Design one support that is used five times round the H14 filter of a cleanroom air shower, 1,250 a year. The filter measures 1,220 × 610 × 70 mm, weighs about 5.2 kg and stands upright, its back 4 mm in front of a vertical 1.5 mm steel sheet once its gasket is squeezed; two supports carry it from below, 480 mm either side of its middle, and three guide its top and ends with 2 mm of play while it is being clamped. A fitter may rest the filter on the supports' front edges first, the clamp bars pass 72 mm from the middle of each lower support, and a stiff frame behind the sheet reaches 25 mm beyond the filter's outline.

One folded angle can both carry and guide, so a single part serves all five places. It is laser cut from 1.5 mm DC01, bent once, welded to the sheet and powder coated with it.

The shelf stands 75 mm out from the sheet. The clamped filter reaches from 4 to 74 mm, so its whole depth is supported. The foot is 25 mm high and points away from the filter. Under the two lower ledges it lies over the stiff frame behind the sheet, so the filter's weight doesn't buckle the bare sheet.

At 80 mm long, the ledge ends 32 mm short of the clamp bar. Half the filter's weight is 26 N. Set down on the front edge it gives 26 × 75 = 1,950 N mm, and the section has 80 × 1.5² / 6 = 30 mm³, so the stress is 65 MPa. DC01 takes that without a gusset.

The model, in OpenSCAD:

```openscad
// Filter ledge. Carries or guides the HEPA filter while it is clamped.

$fn = 96;

BOX_T = 1.5;
LEDGE_L = 80;
LEDGE_W = 75;
LEDGE_FOOT = 25;

// Points on an arc about c, from angle a to angle b.
function arc(c, r, a, b, n = $fn / 4) =
    [for (i = [0:n]) let (w = a + (b - a) * i / n) c + r * [cos(w), sin(w)]];

// Section of a folded sheet: a foot down from the origin and a flange along -x. The inside radius is t.
module folded(width, foot, t) {
    bend = [-2 * t, -2 * t];
    polygon(concat(
        [[0, -foot]],
        arc(bend, 2 * t, 0, 90),
        [[-width, 0], [-width, -t]],
        arc(bend, t, 90, 0),
        [[-t, -foot]]
    ));
}

rotate([90, 0, 0])
    linear_extrude(height = LEDGE_L, center = true)
        folded(LEDGE_W, LEDGE_FOOT, BOX_T);
```
